Spray tank for a drone, 16 litres, 300 a year. Datum: on its underside, centred between the supports; x across, y forward, z up.

- Legs on both sides: inner faces at x = ±179 at z = 0, ±126 at z = 198. At z = 72, bolt heads at y = ±46 and ±68 stand 2.2 mm further in.
- Supports at y = ±68: level tubes, their tops at z = -1, with M4 bolts at x = ±19, then rubber cushions rising from x = 65, z = 4.4 to x = 147, z = 26.4.
- Battery tray: 180 mm wide, from the rear to y = 94, underside at z = 141, straps beneath; M4 screws at x = ±74, y = -122 and 58.
- Necks: filler on top at y = 238, z = 198, spigot 85.8 mm; outlet below at y = 115, spigot 31.8 mm.
- Capacitive level sensor, M4 stud, below at y = 161.
- Hoses behind: stay ahead of y = -168.

At 3 g the liquid weighs 471 N, and the battery on the tray 180 N. Farm chemicals.

A closed shape of this size at 300 a year suits rotomoulding: one cheap mould and no seam. HDPE resists the chemicals and lets a capacitive sensor read through it. The wall is 3 mm.

The section follows its neighbours. The flanks lean with the legs, 3 mm inside their faces, and the bottom rises at 15° on both sides to lie on the cushions and drain to the middle. A panel sunk 6 mm into each flank stiffens it and gives the bolt heads 6.8 mm.

The tray needs a channel 200 mm wide and 60 mm deep. Four 2 mm pads lift it over its straps. A nose carries the filler forward; its sloping underside drains back.

Nine blind pockets, 9.5 mm deep, take M4 inserts, so no screw pierces the skin. The inserts' 1 mm flanges meet the tray and the level tubes. Only the two neck openings, 86 and 32 mm, are cut. Outer edges are rounded to 10 mm for an even wall. I estimate 16.1 litres. This sets the front wall at y = 190, and the nose's underside with it: with both 5 mm further back the tank would hold 0.2 litres less, 15.9, which is 0.1 short.

CAD program (CadQuery, mm):

```python
"""Tank."""

import math
import cadquery as cq

SKID_X = 241
FOAM_D = 30
LEG_D = 18
LEG_LEAN = 15
LEG_Y = 68
BRACE_AT, RAIL_AT = 180, 270
TEE_RUN = 36
TEE_PAD = 12
BEARER_AT = BRACE_AT + TEE_RUN
SKID_Z = FOAM_D / 2
LEAN = math.radians(LEG_LEAN)
KEEL_Z, TANK_H, TANK_Y, TANK_GAP = 200, 198, (-160, 190), 3  # the gap lies between the tank and the legs' inner faces, and over the supports' sloping tubes
TANK_WALL, TANK_EDGE, TANK_CREASE = 3, 10, 6
PANEL_L, PANEL_AT, PANEL_DEPTH = 172, (RAIL_AT - 17, RAIL_AT + 9), 6  # its floor
PANEL_SLOPE, PANEL_RUN_OUT = 9, 24  # its upper side runs out long, so that the mould draws
NOSE_PLAN, CHIN_H, CHIN_ANGLE = [(115, 160), (36, 298)], 46, 48
CHANNEL_W, CHANNEL_H, CHANNEL_Y, CHANNEL_DRAFT = 200, 138, 106, 3
FILLER_Y = 238
FILLER_BORE = 82
OUTLET_Y = 115
OUTLET_BORE = 28
NECK_SPIGOT = 2
INSERT_D = 5.6
POCKET_L, PAD_D, PAD_T = 9.5, (26, 18), 2  # the inserts' blind pockets are moulded; four pads lift the tray over its straps
TRAY_Y = (-158, 94)
TRAY_MID = sum(TRAY_Y) / 2
TRAY_SCREWS = [(sx * 74, TRAY_MID + sy * 90) for sx in (-1, 1) for sy in (-1, 1)]
LEVEL_Y = 161  # the low-liquid sensor under the keel
KEEL_BOLT_X = 19  # four bolts pass up through the supports' level tubes into the keel


def polar(r, angle):
    return r * math.cos(math.radians(angle)), r * math.sin(math.radians(angle))


def rectangle_grid(x, y):
    return [(sx * x, sy * y) for sx in (-1, 1) for sy in (-1, 1)]


def by_leg(along, inward):
    """The x and z of a point that lies so far up a leg and so far in from its axis."""
    return SKID_X - along * math.sin(LEAN) - inward * math.cos(LEAN), SKID_Z + along * math.cos(LEAN) - inward * math.sin(LEAN)


def inward_to(along, z):
    """How far in from a leg's axis a line square to it comes down to that height."""
    return (by_leg(along, 0)[1] - z) / math.sin(LEAN)


LEG_FRAME = cq.Plane(origin=(SKID_X, 0, SKID_Z - KEEL_Z), xDir=(0, 1, 0), normal=(math.cos(LEAN), 0, math.sin(LEAN)))
FLANK_IN, BOTTOM_AT = TEE_PAD + TANK_GAP, BEARER_AT + LEG_D / 2 + TANK_GAP
TOP_AT = (KEEL_Z + TANK_H - by_leg(0, FLANK_IN)[1]) / math.cos(LEAN)
TANK_HALF = [(x, z - KEEL_Z) for x, z in (by_leg(BOTTOM_AT, inward_to(BOTTOM_AT, KEEL_Z)), by_leg(BOTTOM_AT, FLANK_IN), by_leg(TOP_AT, FLANK_IN))]
KEEL_BOLTS = rectangle_grid(KEEL_BOLT_X, LEG_Y)


def creases(body, inner=False):
    """The edges at which two faces meet at an angle, or only those in inner corners."""
    solid = body.solids().val()
    found = []
    for edge in solid.Edges():
        faces = edge.ancestors(solid, "Face").Faces()
        if len(faces) != 2:
            continue
        middle = edge.positionAt(0.5)
        a, b = [face.normalAt(middle) for face in faces]
        if a.dot(b) < 0.999 and (not inner or solid.isInside(middle + (a - b))):
            found.append(edge)
    return body.newObject(found)


def symmetric_outline(plane, half, inset):
    """Half an outline and its mirror image, set in by the wall if need be."""
    outline = plane.polyline([*half, *[(-x, y) for x, y in half[::-1]]]).close()
    return outline.offset2D(-inset, "intersection") if inset else outline


def flank_panel(inset):
    """The hollow behind the legs' bolt heads, on the +x side; for the tank's room each of its sides is set in by the wall."""
    slope, run_out = (inset * math.tan(math.atan2(PANEL_DEPTH, width) / 2) for width in (PANEL_SLOPE, PANEL_RUN_OUT))
    panel = cq.Workplane(LEG_FRAME).workplane(offset=-FLANK_IN - inset)
    for step, grow, grow_up in ((-PANEL_DEPTH, slope, run_out), (PANEL_DEPTH, slope + PANEL_SLOPE, run_out + PANEL_RUN_OUT)):
        low, high = PANEL_AT[0] - grow, PANEL_AT[1] + grow_up
        panel = panel.workplane(offset=step).moveTo(0, (low + high) / 2).rect(PANEL_L + 2 * grow, high - low)
    return panel.loft(ruled=True)


def tank_form(inset=0):
    """The tank's skin, or its room if set in by the wall: a V-bottomed body, the filler's nose, the battery's channel, the flanks' panels and the inserts' pockets."""
    body = symmetric_outline(cq.Workplane("XZ", origin=(0, TANK_Y[0] + inset, 0)), TANK_HALF, inset).extrude(TANK_Y[0] - TANK_Y[1] + 2 * inset)

    chin = cq.Plane(origin=(0, TANK_Y[1], CHIN_H), xDir=(1, 0, 0), normal=(0, *polar(1, 90 + CHIN_ANGLE)))
    under_chin = cq.Workplane(chin).workplane(offset=inset).rect(400, 400).extrude(-200)
    nose = (
        symmetric_outline(cq.Workplane("XY", origin=(0, 0, TANK_H - inset)), NOSE_PLAN, inset)
        .extrude(TANK_HALF[1][1] - TANK_H)
        .cut(under_chin)
    )

    depth = TANK_H - CHANNEL_H + inset
    draft = depth * math.tan(math.radians(CHANNEL_DRAFT))
    channel = (
        cq.Workplane("XY", origin=(0, CHANNEL_Y + inset - CHANNEL_W, TANK_H))
        .rect(CHANNEL_W + 2 * inset, 2 * CHANNEL_W)
        .workplane(offset=-depth)
        .rect(CHANNEL_W + 2 * inset - 2 * draft, 2 * CHANNEL_W - 2 * draft)
        .loft(ruled=True)
    )

    panel = flank_panel(inset)
    body = body.union(nose).cut(channel).cut(panel).cut(panel.rotate((0, 0, 0), (0, 0, 1), 180))
    body = creases(body, inner=True).fillet(TANK_CREASE + inset)
    body = creases(body).fillet(TANK_EDGE - inset)

    pad = cq.Workplane(obj=cq.Solid.makeCone(PAD_D[0] / 2, PAD_D[1] / 2, PAD_T))
    for x, y in TRAY_SCREWS:
        body = body.union(pad.translate((x, y, CHANNEL_H - inset)))

    keel_pockets = (
        cq.Workplane("XY")
        .pushPoints([*KEEL_BOLTS, (0, LEVEL_Y)])
        .circle(INSERT_D / 2 + inset)
        .extrude(POCKET_L + inset)
    )
    tray_pockets = (
        cq.Workplane("XY", origin=(0, 0, CHANNEL_H + PAD_T))
        .pushPoints(TRAY_SCREWS)
        .circle(INSERT_D / 2 + inset)
        .extrude(-POCKET_L - inset)
    )
    if inset:
        keel_pockets = keel_pockets.faces(">Z").edges().fillet(inset)
        tray_pockets = tray_pockets.faces("<Z").edges().fillet(inset)
    return body.cut(keel_pockets).cut(tray_pockets)


tank = tank_form().cut(tank_form(TANK_WALL))
for place, d in (((0, FILLER_Y, TANK_H), FILLER_BORE + 2 * NECK_SPIGOT), ((0, OUTLET_Y, 0), OUTLET_BORE + 2 * NECK_SPIGOT)):
    tank = tank.cut(cq.Workplane("XY", origin=place).circle(d / 2).extrude(TANK_WALL + 1, both=True))

result = tank
```
